A robot's turning deck has a service opening above its cable chains. It needs a lid that a fitter can take off with one key.

- Opening: 116 × 76 mm with round ends, in a flat milled rim about 149 × 109 mm outside.
- Threads in the rim, from the centre of the opening: six M5 at (±59.8, ±23) and (0, ±46) mm.
- A 1 mm rubber gasket lies between rim and lid and must be pressed evenly.
- No working load. It should bear a hand or a dropped tool.
- Protection to IP54 in a workshop with coolant splash; the deck turns at up to 150°/s.
- When the arm leans back, it passes at least 40 mm above the rim.
- 400 a year.

Nothing here asks for a formed or cast lid. A flat plate does the work, and at 400 a year laser cutting needs no tool.

The plate is S235, 2 mm thick, painted against coolant. It spans only 76 mm across the opening, and steel of that thickness keeps the gasket pressed between screws that stand up to about 64 mm apart.

The outline is 147 × 107 mm with round ends. It stays about 1 mm inside the rim, so a casting that is slightly off does not leave the edge overhanging.

The six holes are 5.5 mm for M5 screws. That half millimetre takes up the position error of the tapped holes. There are no other features, and the plate fits either way up.

CAD program (build123d, mm):

```python
"""Hatch cover."""

import math
from collections import namedtuple
from build123d import *

CLEARANCES = {3: 3.4, 4: 4.5, 5: 5.5, 6: 6.6, 8: 9, 10: 11, 12: 13.5}
Holes = namedtuple("Holes", "plane points d depth kind sink sink_depth", defaults=(0, 0))  # kind: plain, reamed, tapped, tapped through


def across_z(z, way=1, x=0, y=0):
    return Plane((x, y, z), x_dir=(1, 0, 0), z_dir=(0, 0, way))


def polar(r, angle):
    return r * math.cos(math.radians(angle)), r * math.sin(math.radians(angle))


def circle_of(d, count, start=0):
    return [polar(d / 2, start + 360 * k / count) for k in range(count)]


HATCH, HATCH_SPAN, HATCH_R, HATCH_RIM = across_z(283, 1, -12, -152), 40, 38, 16
HATCH_THREADS = Holes(HATCH, [(x + math.copysign(HATCH_SPAN / 2, x) * (abs(x) > 1), y) for x, y in circle_of(2 * HATCH_R + HATCH_RIM, 6, 30)], 5, 11, "tapped")
HUB_COVER_T = 2
thickness = HUB_COVER_T
open_middle = False

with BuildPart() as plate:
    with BuildSketch():
        SlotCenterToCenter(HATCH_SPAN, 2 * (HATCH_R + HATCH_RIM) - 1)
        if open_middle:
            SlotCenterToCenter(HATCH_SPAN, 2 * HATCH_R, mode=Mode.SUBTRACT)
        with Locations(*HATCH_THREADS.points):
            Circle(CLEARANCES[HATCH_THREADS.d] / 2, mode=Mode.SUBTRACT)
    extrude(amount=thickness)

result = plate.part
```
